A plug-in optical module needs a lid that closes its shield, helps to hold it in the switch's cage and draws some heat from the board; 50,000 are needed a year. Measured from the rear tip and the seam, the cage allows 18.35 mm of width and 3.7 mm of height up to 52.4, and its side flaps push with up to 125 N on shoulders at 33.8, reaching in to 8.25 mm from the centreline. Below it lie the shell's two tongues, 2.35 high, with a gasket needing 0.55 above them; latch arms 2.2 high in the sides, which slide 1.8 forward to release and have stop lugs 2.9 high at 33.8 to 35.7; the board's back at 1.45, with a 1 mm thermal pad, squeezed to 0.8, at 15.6; a bridge 3.4 high and 11.2 wide at 52.9 to 56.4; ahead of it the fibre port's receptacle, 2.4 high and 12.4 wide, held by a fork 3.3 high and 14.8 wide at 57.6 to 58.4; three M1.6 countersunk screws, at 10.3 (7.3 off centre) and 54.6 (on centre); and a label of 27.4 x 15.4 x 0.1 mm goes on top.

The lid has thin walls but must also take the flaps' force, so it is a nickel-plated zinc die casting. All its shapes draw straight from an open-and-shut die, countersinks included.

The roof is 0.8 mm thick, which leaves 2.9 mm inside and so 0.55 mm above the tongues. The label sits in a recess 0.15 mm deep. Side walls are mostly 0.7 to 0.9 mm.

Each shoulder has a square face 1.6 mm high and about 0.62 mm deep behind the flap. If the cover took all 125 N, that would be 125 / (2 x 1.6 x 0.62) = 63 MPa.

A pedestal comes down to 0.8 mm from the board for the pad, and four small stops stay 0.15 mm clear of it. Ahead of the cage the top steps up by 1.3 mm, giving 1.6 mm of metal over the bridge for the front screw's head.

The model, in FreeCAD:

```python
"""Cover, roof up. x = 0 is the module's rear tip and the front faces -x; the seam is at z = 7.3."""

import math

import FreeCAD as App
import Part
from FreeCAD import Vector

HALF = 18.35 / 2
TOP = 11.0
SHOULDER_X, STOP_X = -52.4, -4.2
LATCH_X = STOP_X - 29.6
CARD_TOP = TOP - 2.25
FACE_X = -61.0
PORT_W = 12.6
FLANGE_X = 3.4
SLEEVE_X = 4.6
FORK_T = 0.8
FORK_HALF = 7.4
DRAFT, DRAFT_IN, BREAK_R, EDGE_R, CORNER_R, PLAY, GAP = 0.6, 2.0, 0.2, 0.3, 0.5, 0.1, 0.2
SEAM_Z = 7.3
REAR_X = -8.0
NOSE_HALF = 7.5
FOOT_X = -62.6
COVER_X, STEP_TOP, SHORT_LIP_X, SHORT_LIP_HALF, SHORT_LIP_T, SHORT_LIP_R = -60.35, 12.3, -2.5, 7.2, 0.65, 0.7
LABEL_X = -26.3
LABEL_L = 27.4
LABEL_W = 15.4
LABEL_R = 0.8
LABEL_SINK = 0.15
SCREW_HEAD = 3.0
SCREW_RIM = 0.3
SCREW_CLEAR = 1.8
REAR_SCREWS, FRONT_SCREW = [(-10.3, y, TOP - 0.05) for y in (-7.3, 7.3)], (-54.6, 0, STEP_TOP - 0.5)
ROOF_Z = 10.2
BRIDGE_X = FACE_X + SLEEVE_X + PLAY
BRIDGE_END = -52.9
BRIDGE_HALF = 5.6
BRIDGE_TOP = 10.7
FORK_X, BAY_HALF, FIT = FACE_X + FLANGE_X - FORK_T, FORK_HALF + GAP, 0.05
ROOM_X, ROOM_STEP, ROOM_END, WALL_Y, REAR_WALL_X = -53.5, -30.3, -12.1, 8.35, -9.0
ROOM = [(-41.8, 7.85), (-39.0, 6.9), (ROOM_STEP, 6.9), (ROOM_STEP, WALL_Y)]
SEATS_X = (-27.0, -14.2)
SEAT_L = 2.4
SEAT_Y = 6.6
STOP_W = 0.7
STROKE = 1.8
SHEET = 0.5
GROOVE_X = -59.8
GROOVE_Y = 8.55
GROOVE_TOP = 9.6
DIP_WALL = 7.65
SHOULDER_BREAK = 0.3
TIP_X = -31.0
TIP_TOP = 8.0
LUG_X, LUG_H = -35.7, 0.7
DIP_Y = 8.0
RAMP_X = -39.0
DIP_X = -36.4
NECK_HALF = 5.4
CHIP_X = -15.6
PAD_L = 5.0
PAD_W = 11.5
PAD_GAP = 0.8


def both_sides(half):
    """A closed outline from its half on the +y side."""
    return [*[(x, -y) for x, y in half], *reversed(half)]


def prism(points, z0, z1, angle=0, radius=0):
    """A plan at z0, extruded to z1, narrowing by the draft angle."""
    # the points run counterclockwise, so the normals point outward
    inset = abs(z1 - z0) * math.tan(math.radians(angle))
    points = [Vector(x, y, 0) for x, y in points]
    normals = [Vector(q.y - p.y, p.x - q.x, 0).normalize() for p, q in zip(points, points[1:] + points[:1])]
    corners, faces = [], []
    for p, n0, n1 in zip(points, normals[-1:] + normals[:-1], normals):
        bend = 1 if n0.cross(n1).z > 0 else -1
        miter = (n0 + n1) * (1 / (1 + n0.dot(n1)))
        centre = p - miter * (bend * radius)
        ways = (n0, (n0 + n1).normalize(), n1) if radius else (miter,)
        low = [centre + way * (bend * radius) + Vector(0, 0, z0) for way in ways]
        high = [centre + way * (bend * radius - inset) + Vector(0, 0, z1) for way in ways]
        corners.append((low, high))
        if radius:
            line = Part.makeLine(low[0], high[0])
            faces.append(line.revolve(centre, Vector(0, 0, bend), math.degrees(n0.getAngle(n1))))

    rims = [[], []]
    for (a0, a1), (b0, b1) in zip(corners, corners[1:] + corners[:1]):
        faces.append(Part.Face(Part.makePolygon([a0[-1], b0[0], b1[0], a1[-1], a0[-1]])))
        for rim, a, b in ((rims[0], a0, b0), (rims[1], a1, b1)):
            if radius:
                rim.append(Part.Arc(*a).toShape())
            rim.append(Part.makeLine(a[-1], b[0]))
    faces += [Part.Face(Part.Wire(rim)) for rim in rims]
    return Part.makeSolid(Part.makeShell(faces))


def rect(x0, x1, y1, y0=None):
    y0 = -y1 if y0 is None else y0
    return [(x0, y0), (x1, y0), (x1, y1), (x0, y1)]


def edges_at(shape, z):
    """The edges that lie at height z."""
    return [e for e in shape.Edges if all(abs(v.Z - z) < 1e-5 for v in e.Vertexes)]


def cross_edges(shape, z):
    """The edges along y at height z."""
    return [e for e in edges_at(shape, z) if abs(e.Vertexes[0].X - e.Vertexes[-1].X) < 1e-5]


lip_z = TOP - SHORT_LIP_T
profile = [(COVER_X, lip_z), (REAR_X, lip_z), (REAR_X, TOP), (SHOULDER_X, TOP), (SHOULDER_X, STEP_TOP), (COVER_X, STEP_TOP)]
cover = Part.Face(Part.makePolygon([Vector(x, HALF, z) for x, z in [*profile, profile[0]]])).extrude(Vector(0, -2 * HALF, 0))
cover = cover.makeFillet(EDGE_R, cross_edges(cover, TOP))
cover = cover.makeFillet(CORNER_R, cross_edges(cover, STEP_TOP))
side_edges = [
    e for e in cover.Edges
    if all(abs(abs(v.Y) - HALF) < 1e-5 for v in e.Vertexes)
    and abs(e.Vertexes[0].Y - e.Vertexes[-1].Y) < 1e-5
    and e.CenterOfMass.z > lip_z + 0.01
]
cover = cover.makeFillet(BREAK_R, side_edges)
cover = cover.fuse(prism(rect(COVER_X, REAR_X, HALF), lip_z, SEAM_Z, DRAFT, BREAK_R))
short_lip = Part.makeBox(SHORT_LIP_X - REAR_X + 1, 2 * SHORT_LIP_HALF, SHORT_LIP_T, Vector(REAR_X - 1, -SHORT_LIP_HALF, lip_z))
short_lip = short_lip.makeFillet(SHORT_LIP_R, [
    e for e in short_lip.Edges
    if all(abs(v.X - SHORT_LIP_X) < 1e-5 for v in e.Vertexes) and abs(e.Vertexes[0].Z - e.Vertexes[-1].Z) > 0.1
])
cover = cover.fuse(short_lip).removeSplitter()

label = rect(LABEL_X - LABEL_L / 2 - PLAY, LABEL_X + LABEL_L / 2 + PLAY, LABEL_W / 2 + PLAY)
cover = cover.cut(prism(label, TOP, TOP - LABEL_SINK, radius=LABEL_R + PLAY))

# the latch arms' grooves, with pockets for their tips and stop lugs, from the seam side
# The groove's floor backs each arm where it bends inward, so the arm's tip, pulled forward, lifts the cage's flap past the shoulder's square face.
outer = HALF + SHOULDER_BREAK
ramp_start, ramp_end = RAMP_X - STROKE - 2 * GAP, DIP_X - STROKE - 2 * GAP
nose = rect(FOOT_X, GROOVE_X, outer, NOSE_HALF)
groove = [(FOOT_X, GROOVE_Y), (LATCH_X - (HALF - SHOULDER_BREAK - GROOVE_Y), GROOVE_Y),
          (LATCH_X + 2 * SHOULDER_BREAK, outer), (FOOT_X, outer)]
# the ramp runs on at its own slope until it is outside the cover
ramp_top = 2 * GROOVE_Y - DIP_WALL
dip = [(2 * ramp_start - ramp_end, ramp_top), (ramp_end, DIP_WALL), (LATCH_X, DIP_WALL), (LATCH_X, ramp_top)]
arm = prism(nose, SEAM_Z, GROOVE_TOP, DRAFT).multiFuse([
    prism(groove, SEAM_Z, GROOVE_TOP, DRAFT),
    prism(dip, SEAM_Z, GROOVE_TOP, DRAFT),
    prism(rect(LATCH_X - 1, TIP_X, 2 * HALF, DIP_WALL + FIT), SEAM_Z, TIP_TOP),
    prism(rect(LUG_X - STROKE, LATCH_X, DIP_Y + SHEET / 2 + GAP, DIP_WALL + FIT), SEAM_Z, GROOVE_TOP + LUG_H),
])
cover = cover.cut(arm).cut(arm.mirror(Vector(0, 0, 0), Vector(0, 1, 0)))

# room, pedestal behind the chips, stops just clear of the thickest board, and the card's way out
room = both_sides([(ROOM_X, ROOM[0][1]), *ROOM, (ROOM_END, WALL_Y), (ROOM_END, NECK_HALF + GAP), (REAR_WALL_X, NECK_HALF + GAP)])
room = prism(room, SEAM_Z, ROOF_Z, DRAFT_IN, CORNER_R)
cover = cover.cut(room.makeFillet(EDGE_R, edges_at(room, ROOF_Z)))
pad = rect(CHIP_X - PAD_L / 2 - GAP, CHIP_X + PAD_L / 2 + GAP, PAD_W / 2)
cover = cover.fuse(prism(pad, ROOF_Z, CARD_TOP + PAD_GAP, DRAFT_IN, CORNER_R))
for x in SEATS_X:
    for s in (-1, 1):
        y = s * (SEAT_Y - PLAY + STOP_W / 2)
        seat = rect(x - SEAT_L / 2, x + SEAT_L / 2, y + STOP_W / 2, y - STOP_W / 2)
        cover = cover.fuse(prism(seat, ROOF_Z, CARD_TOP + PLAY + FIT, DRAFT_IN))
cover = cover.cut(prism(rect(ROOM_END - 1, REAR_X + 1, WALL_Y), SEAM_Z, CARD_TOP + GAP))

# bay for the receptacle, its fork and the bridge
for bay in (
    rect(COVER_X - 1, BRIDGE_X, PORT_W / 2 + PLAY),
    rect(FORK_X - PLAY, BRIDGE_X + PLAY, BAY_HALF),
    rect(COVER_X - 1, BRIDGE_END + PLAY, BRIDGE_HALF + PLAY),
):
    cover = cover.cut(prism(bay, SEAM_Z, BRIDGE_TOP, DRAFT))

# countersunk screw holes, open above the head
hole_r, head_r = SCREW_CLEAR / 2, (SCREW_HEAD + PLAY) / 2
profile = [(0, -TOP), (hole_r, -TOP), (hole_r, hole_r - head_r), (head_r, 0), (head_r, SCREW_HEAD), (0, SCREW_HEAD)]
screw = Part.Face(Part.makePolygon([Vector(x, 0, z) for x, z in [*profile, profile[0]]]))
screw = screw.revolve(Vector(0, 0, 0), Vector(0, 0, 1), 360)
for x, y, z in (*REAR_SCREWS, FRONT_SCREW):
    cover = cover.cut(screw.translated(Vector(x, y, z - SCREW_RIM + PLAY / 2)))

result = cover.removeSplitter()
Part.show(result)
```
